This is the rear half of the fixed housing round an air-sprung spindle, and the half that stands on the robot's foot. Positions run rearward from the joint with the front half; angles start at the top and run anticlockwise, seen from the rear.

- Front half: 102 mm outside, six M4 threads 8 mm deep on a 92 mm circle from 30°, a slip hole 5 mm deep for a 3 mm dowel at 60°. Its liner, 79.96 mm in diameter, reaches 14.9 mm in.
- Cylinder ring: 79.95 mm in diameter, from 15 to 30.5 mm, put in from the front and pushed rearward with 110 N. O-rings at 17.7 and 28.3 mm seal 7 bar between them. A 4 mm pin at 35 mm radius, at the top, stands 1.5 mm out behind and must not turn.
- Air: M5 elbow on top, at 21 mm.
- Foot: flat seat 49.5 mm below the axis; four M5 screws, 20 mm along by 17 mm across, and a 3 mm dowel, centred at 17.5 mm.
- Rear plate, at 35 mm: spigot 81.9 × 1.3 mm over a 1.5 mm rubber rim to be squeezed to 1.2 mm; six M4 screws on an 89 mm circle from 0°.
- 600 a year.

One 80 mm bore does most of the work: it centres on the liner, holds the cylinder ring and seals its O-rings. A 2 mm lip with a 66 mm bore stops the ring at 30.5 mm, and a notch in it takes the pin's tail.

The O-rings go in from the front, so the mouth opens to 81.4 mm as a lead-in. A shallow relief of 80.8 mm at the air port lets the rear O-ring pass the hole's edge uncut.

Behind the lip, a recess of 82 × 2.5 mm takes the plate's 1.3 mm spigot and leaves 1.2 mm for the rim. The screws into the front half enter from the rear, in counterbores 6.5 mm deep that the plate then covers.

The 11 mm wall gives the foot's M5 threads 7.8 mm of depth without breaking into the bore. Their core holes are 9 mm deep and must be finished with flat floors, which leave 1 mm of wall; an ordinary drill's point would leave only 0.15 mm. A 1 mm deep flat seats the elbow.

The shell is turned from 6061 tube. The mill then drills both faces and cuts the two flats, and the shell is anodised.

CAD program (build123d, mm):

```python
"""Rear shell.

z runs rearward from the joint with the front half, and x points up. Names that end in _X are places
measured from the housing's front face, 46 mm ahead of that joint.
"""

import math
from build123d import *

SEAM, EDGE, LEAD = 0.2, 0.3, 0.5
SLIP = 0.02
RUN = 0.05
PITCH = {3: 0.5, 4: 0.7, 5: 0.8, 6: 1, 10: 1}
CLEAR = {3: 3.4, 4: 4.5, 5: 5.5, 6: 6.6}
COUNTERBORE = {3: 6, 4: 7.5, 5: 9.5}
DOWEL_D = 3
DOWEL_DEPTH = 5
DOWEL_TIGHT, DOWEL_LOOSE = DOWEL_D - SLIP, DOWEL_D + SLIP
HOUSING_D = 102
FRONT_PLATE_L = 7
FRONT_SHELL_L = 39
REAR_SHELL_L = 35
FRONT_SHELL_X = FRONT_PLATE_L
REAR_SHELL_X = FRONT_SHELL_X + FRONT_SHELL_L
RIM_SEAT_D = 82
REAR_RECESS = 2.5
PLATE_SCREWS = 6
PLATE_SCREW_PCD = 89
REAR_TAP = 6.5
SHELL_SCREWS = 6
SHELL_SCREW_PCD = 92
SHELL_SCREW_ANGLE = 30
SHELL_SINK = 6.5
SHELL_DOWEL_ANGLE = 60
SHELL_BORE = 80
REAR_LIP_BORE = 66
REAR_LIP_L = 2
PORT_X, PORT_FLAT_L, PORT_FLAT_DEPTH = 67, 13, 1
PORT_M, PORT_TAP, PORT_BORE = 5, 5.5, 2.5  # M5 air port
PORT_RELIEF_D, PORT_RELIEF_W, PORT_RAMP = 80.8, 2.6, 1  # lets the rear O-ring pass the port's edge
FOOT_X = REAR_SHELL_X + REAR_SHELL_L / 2
FOOT_FLAT_DEPTH = 1.5
FOOT_SCREWS = (20, 17)
FOOT_TAP = 7.8
SPIN_PIN_D = 4
SPIN_PIN_R = 35
SPIN_SLOT_W = SPIN_PIN_D + RUN


def drill_depth(m, tap_depth):
    """Depth of the core hole under a blind thread."""
    return tap_depth + 1.5 * PITCH[m]


RECESS_Z = REAR_SHELL_L - REAR_RECESS
REAR_SHELL = ([(HOUSING_D, 0, SEAM), (HOUSING_D, REAR_SHELL_L, SEAM)],
              [(SHELL_BORE + 1.4, 0), (SHELL_BORE, 2), (SHELL_BORE, RECESS_Z - REAR_LIP_L), (REAR_LIP_BORE, RECESS_Z - REAR_LIP_L, EDGE),  # the cone leads the O-rings in
               (REAR_LIP_BORE, RECESS_Z, LEAD), (RIM_SEAT_D, RECESS_Z), (RIM_SEAT_D, REAR_SHELL_L, EDGE)])


def contours(outside, inside):
    """Both sides of an outline as points (diameter, z), with the chamfers cut."""
    ring = [*outside, *reversed(inside)]
    cut = []
    for i, (d, z, *size) in enumerate(ring):
        here = Vector(d / 2, z)
        ends = [here + (Vector(n[0] / 2, n[1]) - here).normalized() * size[0] for n in (ring[i - 1], ring[(i + 1) % len(ring)])] if size else [here]
        cut.append([(2 * p.X, p.Y) for p in ends])
    return sum(cut[:len(outside)], []), sum(cut[len(outside):], [])[::-1]


def half_section(outside, inside):
    """The sketch that is revolved about z."""
    out, bore = contours(outside, inside)
    with BuildSketch(Plane.XZ) as section:
        Polygon(*[(d / 2, z) for d, z in out + bore[::-1]], align=None)
    return section.sketch


def radial(angle, r, z):
    """A place on a round piece, with its z pointing outward."""
    return Rot(0, 0, angle) * Pos(r, 0, z) * Rot(0, 90, 0)


def spaced(count, start=0):
    """Angles spaced evenly all round."""
    return [start + 360 * i / count for i in range(count)]


def circle(pcd, count, start=0):
    """Points (x, y) on a pitch circle."""
    return [(pcd / 2 * math.cos(a), pcd / 2 * math.sin(a)) for a in map(math.radians, spaced(count, start))]


UP = (Align.CENTER, Align.CENTER, Align.MIN)
DOWN = (Align.CENTER, Align.CENTER, Align.MAX)
FRONT_FACE = Rot(180, 0, 0)  # holes that enter at z = 0


def blind(d, depth):
    """A hole downward from each of the present locations."""
    Cylinder(d / 2, depth, align=DOWN, mode=Mode.SUBTRACT)


def tapped(m, depth):
    """A blind thread with its core hole."""
    blind(m, depth)
    blind(m - PITCH[m], drill_depth(m, depth))


PLATE_HOLES = circle(PLATE_SCREW_PCD, PLATE_SCREWS)
SHELL_HOLES = circle(SHELL_SCREW_PCD, SHELL_SCREWS, SHELL_SCREW_ANGLE)
SHELL_DOWEL = circle(SHELL_SCREW_PCD, 1, SHELL_DOWEL_ANGLE)
PORT_R, FOOT_FLAT_R = HOUSING_D / 2 - PORT_FLAT_DEPTH, HOUSING_D / 2 - FOOT_FLAT_DEPTH
PORT_Z, FOOT_Z = PORT_X - REAR_SHELL_X, FOOT_X - REAR_SHELL_X
PORT_RELIEF = [(SHELL_BORE, PORT_Z - PORT_RELIEF_W / 2 - PORT_RAMP), (PORT_RELIEF_D, PORT_Z - PORT_RELIEF_W / 2), (PORT_RELIEF_D, PORT_Z + PORT_RELIEF_W / 2), (SHELL_BORE, PORT_Z + PORT_RELIEF_W / 2 + PORT_RAMP)]
PORT_DEPTH = PORT_R - SHELL_BORE / 2 + 1

with BuildPart() as shell:
    revolve(half_section(*REAR_SHELL), axis=Axis.Z)
    revolve(half_section(PORT_RELIEF, [(0, PORT_RELIEF[0][1]), (0, PORT_RELIEF[-1][1])]), axis=Axis.Z, mode=Mode.SUBTRACT)
    with BuildSketch(Plane.XY.offset(RECESS_Z)):  # notch for the anti-spin pin's tail
        SlotCenterPoint((REAR_LIP_BORE / 2, 0), (SPIN_PIN_R, 0), SPIN_SLOT_W)
    extrude(amount=-REAR_LIP_L, mode=Mode.SUBTRACT)
    with Locations(radial(0, PORT_R, PORT_Z)):  # air port on its flat
        Box(PORT_FLAT_L, HOUSING_D, 2 * PORT_FLAT_DEPTH, align=UP, mode=Mode.SUBTRACT)
        tapped(PORT_M, PORT_TAP)
        blind(PORT_BORE, PORT_DEPTH)
    with Locations(radial(180, FOOT_FLAT_R, FOOT_Z)):  # flat for the foot
        Box(2 * REAR_SHELL_L, HOUSING_D, 2 * FOOT_FLAT_DEPTH, align=UP, mode=Mode.SUBTRACT)
        blind(DOWEL_LOOSE, DOWEL_DEPTH)
        with GridLocations(*FOOT_SCREWS, 2, 2):
            tapped(5, FOOT_TAP)
    with Locations((0, 0, REAR_SHELL_L)):
        with Locations(*SHELL_HOLES):
            CounterBoreHole(CLEAR[4] / 2, COUNTERBORE[4] / 2, SHELL_SINK)
        with Locations(*PLATE_HOLES):
            tapped(4, REAR_TAP)
    with Locations(*SHELL_DOWEL), Locations(FRONT_FACE):
        blind(DOWEL_TIGHT, DOWEL_DEPTH)

result = shell.part
```
